Inside a tracked robot's side wall, a slider carries the idler's stub axle and moves it to tension the track. One design must fit left and right.

From the axle's centre on the slider's outer face, at mid-travel:
- The M12 axle passes through, with a nut behind. Its collar, 32 mm in diameter and 24 mm across its upper and lower flats, bears on the outer face and slides in a wall slot up to 53 mm long and 25.5 mm high, centred on the axle.
- Travel is 10 mm forward and back.
- Two M6 clamp screws come through wall slots 27.6 mm long and 7.6 mm high, centred 26 mm ahead and 45 mm above, and 52 mm behind, level. The slider should keep these slots covered.
- An M8 tension bolt lies 10 mm inboard, level with the axle. Its tip is 27 mm ahead.
- Fixed metal begins 61.5 mm ahead; the floor's bend 41 mm below.

Loads: 600 N track pull, and 2.7 kN upward on the wheel, 50 mm outboard. 400 a year.

With the bolt 10 mm inboard, a 20 mm plate puts it in the middle plane. The plate can then be turned over for the other side. It is 6061-T6, laser-cut, then drilled and tapped; aluminium keeps so thick a piece light.

The kerb load tips the slider with 2.7 kN × 50 mm = 135 N m. An upright post takes this between the upper clamp screw and a foot 38 mm below the axle. Over that 83 mm the screw sees about 1.6 kN, which an M6 thread in so thick a plate holds easily. The foot stays 3 mm above the floor's bend.

The front end is 50 mm ahead, so full forward travel leaves 1.5 mm. The M8 thread is 35 mm deep: the bolt engages 13 mm at the rear end of travel and 33 mm at the front.

Pads of 48 x 14 mm surround the clamp screws. A slot's half-length plus travel is 23.8 mm, so 24 mm each way keeps it covered. The collar's slot needs 36.5 mm each way and 25.5 mm of height; the body reaches 38 mm behind the axle and 50 mm ahead, and is 32 mm high, so it covers that slot too.

The part in build123d (millimetres):

```python
"""Tension slider."""

import math
from build123d import *

LEAD_IN = 0.5
HULL_W = 340
WALL = 2
WALL_X = HULL_W / 2
IDLER_DOUBLER_T = 4
IDLER_SLOT_R = 52
INSIDE_X = WALL_X - WALL - IDLER_DOUBLER_T
TENSION_X = 154
TENSION_THREAD = 8
TENSION_PITCH = 1.25
TENSION_TAPPED, TENSION_DRILLED = 35, 39
CLAMP_THREAD, CLAMP_ANGLES = 6, (60, 180)  # two M6 clamp the slider; a key reaches both through the idler's slots
CLAMP_SCREWS = [(IDLER_SLOT_R * math.cos(math.radians(a)), IDLER_SLOT_R * math.sin(math.radians(a))) for a in CLAMP_ANGLES]
SLIDER_T = 2 * (INSIDE_X - TENSION_X)  # the bolt lies in its middle plane, so that one piece serves both sides
SLIDER_AHEAD, SLIDER_BEHIND, SLIDER_H, SLIDER_R, SLIDER_HOLE = 50, 38, 32, 3, 12.2
SLIDER_POST_W, SLIDER_FOOT, SLIDER_COVER = 20, 38, (48, 14)  # the covers shut the clamp screws' slots


def slider_outline():
    """x forward from the axle. The post takes the wheel's overhang, from its clamp screw down to the floor's bend."""
    post, top = CLAMP_SCREWS[0]
    with BuildSketch() as outline:
        with Locations((SLIDER_AHEAD, 0)):
            Rectangle(SLIDER_AHEAD + SLIDER_BEHIND, SLIDER_H, align=(Align.MAX, Align.CENTER))
        with Locations((post, -SLIDER_FOOT)):
            Rectangle(SLIDER_POST_W, SLIDER_FOOT + top, align=(Align.CENTER, Align.MIN))
        with Locations(*CLAMP_SCREWS):
            Rectangle(*SLIDER_COVER)
        fillet(outline.vertices(), SLIDER_R)
    return outline.sketch


with BuildPart() as slider:
    extrude(slider_outline(), SLIDER_T)
    Hole(SLIDER_HOLE / 2)
    with Locations(Pos(Z=SLIDER_T), Rot(X=180)):
        CounterSinkHole(SLIDER_HOLE / 2, SLIDER_HOLE / 2 + LEAD_IN, SLIDER_T, 90)
    with Locations(*CLAMP_SCREWS):
        Hole(CLAMP_THREAD / 2)
    with Locations(Plane.YZ.offset(SLIDER_AHEAD) * Pos(0, SLIDER_T / 2)):
        Hole(TENSION_THREAD / 2, TENSION_TAPPED)
        Hole((TENSION_THREAD - TENSION_PITCH) / 2, TENSION_DRILLED)

result = slider.part
```
